If the steering control of a driverless truck fails, something solid has to end the wheel's rotation before its cables tear. The steering gear turns under a fixed steel plate, 15 mm thick, with its upper face 25 mm below the plate's underside. A screw head on that face, 13 mm across and 8 mm high, travels on a 114 mm radius.

The plate has a 16 mm hole on the same radius, 100° to each side of the head's middle position; you design what goes into each hole. Steering must stay free through 90° each way. The drive can push with 220 N m. The plate is open from above only, once the gear is in place. We need 400 a year.

A plain turned peg, hung through the plate from above, does this with one part. Its 3 mm head, 20 mm across, rests on the plate so it can't drop onto the gear. The shank is 16.06 mm where it passes the plate, a press fit in the 16 mm hole.

Below the plate it thins to 15.5 mm, which lets it slip through the hole before the press begins. It hangs down 22 mm. That leaves 3 mm above the gear and overlaps the screw head by 5 mm. The two meet at about 93°, just past the working range.

The force at the head is 220 N m / 0.114 m = 1.9 kN. It acts about 19.5 mm below the plate and bends the peg with 38 N m, or 103 MPa. In 42CrMo4 that leaves a wide margin for a hard knock.

CAD program (FreeCAD, mm):

```python
"""Steering stop."""

import FreeCAD as App
import Part
from FreeCAD import Vector

CHEEK = 15
PRESS = 0.03
STEER_STOP = 16


def turn(*profile):
    """Revolves (diameter, z) corners about Z."""
    corners = [Vector(d / 2, 0, z) for d, z in profile]
    face = Part.Face(Part.makePolygon([*corners, corners[0]]))
    return face.revolve(Vector(0, 0, 0), Vector(0, 0, 1), 360)


def make_steering_stop():
    # Hangs through the plate, whose upper face is z = 0, and meets the screw head on the gear just past the range
    return turn(
        (0, -37),
        (STEER_STOP - 1.5, -37),
        (STEER_STOP - 0.5, -36.5),
        (STEER_STOP - 0.5, -CHEEK - 1),
        (STEER_STOP + 2 * PRESS, -CHEEK),
        (STEER_STOP + 2 * PRESS, 0),
        (20, 0),
        (20, 2.5),
        (19, 3),
        (0, 3),
    )


result = make_steering_stop()
Part.show(result)
```
